This housing closes the drive end of a ball screw slide and holds the screw's thrust bearings. Datum: x from the frame's end face toward the drive, y from the screw's line, z from the mounting plane; the screw lies at z = 30.

- Frame: M4 threads at y ±27.5, z 7.5 and 24; 3 mm dowels, 4 mm proud, at y ±28.5, z 13.5. It is hollow, 70 wide up to z 30 and 48 above, with a slot under the seal band and switch grooves in its flanks at z 36.2, whose leads need a way up.
- Bearing pair: 26 mm across, x = 4 to 20, then a retainer with a 2.5 mm spigot and M3 screws at ±12, ±12 from the screw.
- Belt housing at x = 26: M4 screws at y ±16, z 7.5 and 51.5; 3 mm dowel at y -28, z 35.
- Table stop: 10 mm head, 6 mm shank, seated at x = -19, z 15.
- Seal band, 32 wide, at z 46.8, under a 54 x 7.5 clamp with M3 screws at x 7, y ±23.
- A 60 mm wide holder above z 48 overruns to x = 3.
- Thrust: 750 N both ways.
- Loads pass over at z = 60.
- 5,000 a year.

Bearing seat, stop, band seat and two bolted faces in one piece, 5,000 times a year, call for die-cast A380. The shell is 70 x 58 mm with 3.5 mm walls, thinned to 2.1 mm where the heads of the lower frame screws pass, and open to the rear so that one core draws out with at least 1.5° of draft.

- A 4 mm floor carries the frame screws and is the shoulder for the bearings. Their boss ends at x = 22, so the retainer's 2.5 mm spigot reaches the rings at 20 before its rim touches.
- The seat is H7. It and the dowel holes are held to 0.02 mm, because they set the screw's line. The dowel holes have 0.06 mm of play for the scatter of their spacing.
- The stop sits on a tapered post cast with the floor, 19 mm long.
- Above z = 44 the front slopes back 11.5 mm, out of the holder's way.
- A 56 x 12 mm pocket, milled level with the band, takes the clamp.
- Both bolted faces carry 0.4 mm of stock for machining.

The part in build123d (millimetres):

```python
"""Drive housing."""

import math
from functools import cache
from build123d import *

AXIS_Z = 30  # height of the screw
DRIVE_L = 26
PITCH = {3: 0.5, 4: 0.7, 5: 0.8, 6: 1.0, 8: 1.25}  # ISO metric coarse threads
CLEAR = {3: 3.4, 4: 4.5, 6: 6.6}  # ISO 273 clearance holes
LEAD_IN = 0.3
BASE_W, LEDGE_Z, UPPER_W, TOP_Z = 70, 30, 48, 46.8
TIE_Y, TIE_LOW, TIE_HIGH = 27.5, 7.5, 24
DRIVE_SCREWS = [(side * TIE_Y, z) for side in (-1, 1) for z in (TIE_LOW, TIE_HIGH)]
TIE_THREAD, TIE_DRILL = 10, 13
DOWEL_D = 3
DOWEL_IN = 6
DOWEL_PRESS, DOWEL_PLAY = 0.02, 0.06  # reamed holes: tight for the belt housing's dowel; for the frame's dowels just wide enough for the scatter of their spacing
DOWELS = [(side * 28.5, 13.5) for side in (-1, 1)]
CLOCK_DOWEL = (-28, 35)
DRIVE_CLAMP_X, DRIVE_CLAMP_Y = 7, 23
CLAMP_THREAD, CLAMP_DRILL = 5.3, 6.5
STOCK = 0.4  # on faces that are machined
WALL = 3.5
ROOT_R = 0.6
UNDER_Z, HOUSING_TOP, HOUSING_R = 0.5, 58.5, 2.5
HOUSING_H, HOUSING_Z = HOUSING_TOP - UNDER_Z, (HOUSING_TOP + UNDER_Z) / 2
POST_Z, POST_L, POST_D, POST_FOOT_D, POST_HOLE_D, POST_HOLE = 15, 19, 10, 11.6, 6, 7
SLOPE_Z, SLOPE_L = 44, 11.5  # the cheeks clear the band holder through the whole height of the bumper
POCKET_L, POCKET_W, POCKET_R = 12, 56, 3.5
LEAD_WAY = 1.5  # depth of the ways from the switch grooves up into the pocket
DRIVE_WALL, BOSS_X, SHAFT_HOLE_D, HEAD_ROOM_D = 4, 22, 17, 9.8
BELT_SCREWS = [(y, z) for y in (-16, 16) for z in (7.5, 51.5)]
FIXED_D = 26
RETAINER_SCREWS = [(a * 12, b * 12) for a in (-1, 1) for b in (-1, 1)]


def outline(corners):
    """A face from corners (u, v) or (u, v, radius), given counter-clockwise."""
    with BuildSketch() as face:
        Polygon(*[c[:2] for c in corners], align=None)
        for u, v, *radius in corners:
            if radius:
                fillet(face.vertices().sort_by_distance((u, v, 0))[0], radius[0])
    return face.sketch


def oblong(y, z, width, height, radius):
    with BuildSketch() as face, Locations((y, z)):
        RectangleRounded(width, height, radius)
    return face.sketch


def disc(y, z, d, play=0):
    """A circle, or a slot that is longer by play along y."""
    with BuildSketch() as face, Locations((y, z)):
        SlotOverall(d + play, d) if play else Circle(d / 2)
    return face.sketch


def along_x(section, start, end, draft=0):
    """A section in y and z, extruded from x = start to x = end and narrowing by the draft."""
    with BuildPart() as prism:
        extrude(Plane.YZ.offset(start) * section, amount=abs(end - start), dir=(end - start, 0, 0), taper=draft)
    return prism.part


def on_face(x, way, places):
    """Places (y, z) on the face at x, with their z axis pointing along way * x."""
    return [Location((x, y, z), (0, 90 * way, 0)) for y, z in places]


def turned(half):
    """A solid of revolution about z from corners (radius, z)."""
    with BuildPart() as solid:
        with BuildSketch(Plane.XZ):
            add(outline(half))
        revolve(axis=Axis.Z)
    return solid.part


def bored(d, depth, lead=LEAD_IN):
    """The room of a hole with a chamfered mouth, down from z = 0."""
    return turned([(0, -depth), (d / 2, -depth), (d / 2, -lead), (d / 2 + lead, 0), (0, 0)])


def tapped(d, thread, drill):
    """The room of a blind thread with its core hole, down from z = 0."""
    core = (d - PITCH[d]) / 2
    return turned([(0, -drill), (core, -drill), (core, -thread), (d / 2, -thread), (d / 2, -LEAD_IN), (d / 2 + LEAD_IN, 0), (0, 0)])


def post(foot, tip):
    """The cored post of a bumper, from x = foot to x = tip."""
    way, grow = math.copysign(1, tip), abs(tip - foot) * math.tan(math.radians(1.5))
    with BuildPart() as solid:
        add(along_x(disc(0, POST_Z, POST_D + 2 * grow), foot, tip, 1.5))
        add(along_x(disc(0, POST_Z, POST_HOLE_D - 0.4), tip, -way * 2, 2), mode=Mode.SUBTRACT)
    return solid.part


def floor_edges(builder, *levels):
    """The edges of the floors that lie across x at these levels."""
    return [edge for face in builder.faces().filter_by(Axis.X) for edge in face.edges() if round(face.center().X, 3) in levels]


def facing(way):
    """The stock that is milled off the face toward the frame, around the post."""
    with BuildSketch() as face:
        add(oblong(0, HOUSING_Z, BASE_W + 2, HOUSING_H + 2, 1))
        add(disc(0, POST_Z, POST_FOOT_D), mode=Mode.SUBTRACT)
    return along_x(face.sketch, 0, way * (STOCK + 0.1))


def housing_outline(inset=0):
    return oblong(0, HOUSING_Z, BASE_W - 2 * inset, HOUSING_H - 2 * inset, HOUSING_R - inset / 4)


@cache
def drive_housing_room():
    back, behind = DRIVE_L + STOCK, POCKET_L + 3
    with BuildPart() as room:
        add(along_x(housing_outline(WALL), back, DRIVE_WALL, 2))
        for y, z in DRIVE_SCREWS:
            add(along_x(disc(y, z, HEAD_ROOM_D), back, DRIVE_WALL, 1.5))
        add(along_x(oblong(0, TOP_Z + 11.5, BASE_W + 4, 30, 1), DRIVE_WALL, behind, 3), mode=Mode.SUBTRACT)  # wall under and behind the pocket
        add(along_x(disc(0, AXIS_Z, FIXED_D + 7), DRIVE_WALL, BOSS_X, 2), mode=Mode.SUBTRACT)
        for y, z in RETAINER_SCREWS:
            add(along_x(disc(y, AXIS_Z + z, 7.6), DRIVE_WALL, BOSS_X, 2), mode=Mode.SUBTRACT)
        for y, z in BELT_SCREWS:
            add(along_x(oblong(y, z + math.copysign(2, z - AXIS_Z), 8.6, 12.6, 4.2), DRIVE_WALL, back, 1.5), mode=Mode.SUBTRACT)
        for y in (-DRIVE_CLAMP_Y, DRIVE_CLAMP_Y):
            add(along_x(oblong(y, TOP_Z - 3, 7, 10, 3), DRIVE_WALL, DRIVE_CLAMP_X + 4, 3), mode=Mode.SUBTRACT)
        add(along_x(oblong(CLOCK_DOWEL[0] - 2.5, CLOCK_DOWEL[1], 12, 7, 3.4), DRIVE_WALL, back, 1.5), mode=Mode.SUBTRACT)
        fillet(floor_edges(room, DRIVE_WALL), ROOT_R)
        add(along_x(disc(0, AXIS_Z, FIXED_D - 0.6), BOSS_X, DRIVE_WALL + STOCK, 2.3))
    return room.part


def clamp_pocket(stock):
    with BuildPart() as pocket:
        with BuildSketch(Plane.XY.offset(TOP_Z + stock)):
            RectangleRounded(2 * (POCKET_L - stock), POCKET_W - 2 * stock, POCKET_R)
        extrude(amount=HOUSING_TOP - TOP_Z)
    return pocket.part


def drive_housing_casting():
    back, steep = DRIVE_L + STOCK, (HOUSING_TOP - SLOPE_Z) / SLOPE_L
    with BuildPart() as casting:
        add(along_x(housing_outline(), back, -STOCK, 1))
        with BuildSketch(Plane.XZ):  # the front slopes back
            Polygon((-1, SLOPE_Z - steep), (SLOPE_L + 1, HOUSING_TOP + steep), (-1, HOUSING_TOP + steep), align=None)
        extrude(amount=BASE_W, both=True, mode=Mode.SUBTRACT)
        fillet([e for e in casting.edges() if e.bounding_box().max.X < SLOPE_L + 0.5], 1.5)
        add(along_x(oblong(0, TOP_Z + STOCK - 3, UPPER_W, 6.6, 1), 3, -STOCK, 3))  # sill that closes the slot under the band
        cored = along_x(oblong(0, TOP_Z + STOCK + 10, POCKET_W - 1, 20, 1.5), -STOCK, POCKET_L, 3)
        add(cored & clamp_pocket(STOCK), mode=Mode.SUBTRACT)
        for side in (-1, 1):
            way = oblong(side * (UPPER_W + POCKET_W - 1) / 4, LEDGE_Z + 10.5, (POCKET_W - 1 - UPPER_W) / 2, 20, 0.8)
            add(along_x(way, -STOCK, LEAD_WAY, 5), mode=Mode.SUBTRACT)
        add(drive_housing_room(), mode=Mode.SUBTRACT)
        add(post(0, -POST_L))
        add(along_x(disc(0, POST_Z, POST_HOLE_D - 0.4), -POST_L, 2, 2), mode=Mode.SUBTRACT)
        add(along_x(disc(0, AXIS_Z, SHAFT_HOLE_D), -STOCK, DRIVE_WALL + STOCK, 4.5), mode=Mode.SUBTRACT)
    return casting.part


with BuildPart() as housing:
    add(drive_housing_casting())
    add(facing(-1), mode=Mode.SUBTRACT)
    split(bisect_by=Plane.YZ.offset(DRIVE_L), keep=Keep.BOTTOM)
    add(clamp_pocket(0), mode=Mode.SUBTRACT)
    with Locations(*on_face(BOSS_X, 1, [(0, AXIS_Z)])):
        add(bored(FIXED_D, BOSS_X - DRIVE_WALL, 0.5), mode=Mode.SUBTRACT)
    with Locations(*on_face(BOSS_X, 1, [(y, AXIS_Z + z) for y, z in RETAINER_SCREWS])):
        add(tapped(3, TIE_THREAD, TIE_DRILL), mode=Mode.SUBTRACT)
    with Locations(*on_face(DRIVE_L, 1, BELT_SCREWS)):
        add(tapped(4, TIE_THREAD, TIE_DRILL - 1.5), mode=Mode.SUBTRACT)
    with Locations(*on_face(-POST_L, -1, [(0, POST_Z)])):
        add(bored(POST_HOLE_D, POST_HOLE), mode=Mode.SUBTRACT)
    with Locations(*on_face(0, -1, DRIVE_SCREWS)):
        Hole(CLEAR[4] / 2, DRIVE_WALL)
    with Locations(*on_face(0, -1, DOWELS)):
        add(bored(DOWEL_D + DOWEL_PLAY, DRIVE_WALL), mode=Mode.SUBTRACT)
    with Locations(*on_face(DRIVE_L, 1, [CLOCK_DOWEL])):
        add(bored(DOWEL_D - DOWEL_PRESS, DOWEL_IN + 0.5), mode=Mode.SUBTRACT)
    with Locations((DRIVE_CLAMP_X, -DRIVE_CLAMP_Y, TOP_Z), (DRIVE_CLAMP_X, DRIVE_CLAMP_Y, TOP_Z)):
        add(tapped(3, CLAMP_THREAD, CLAMP_DRILL), mode=Mode.SUBTRACT)

result = housing.part
```
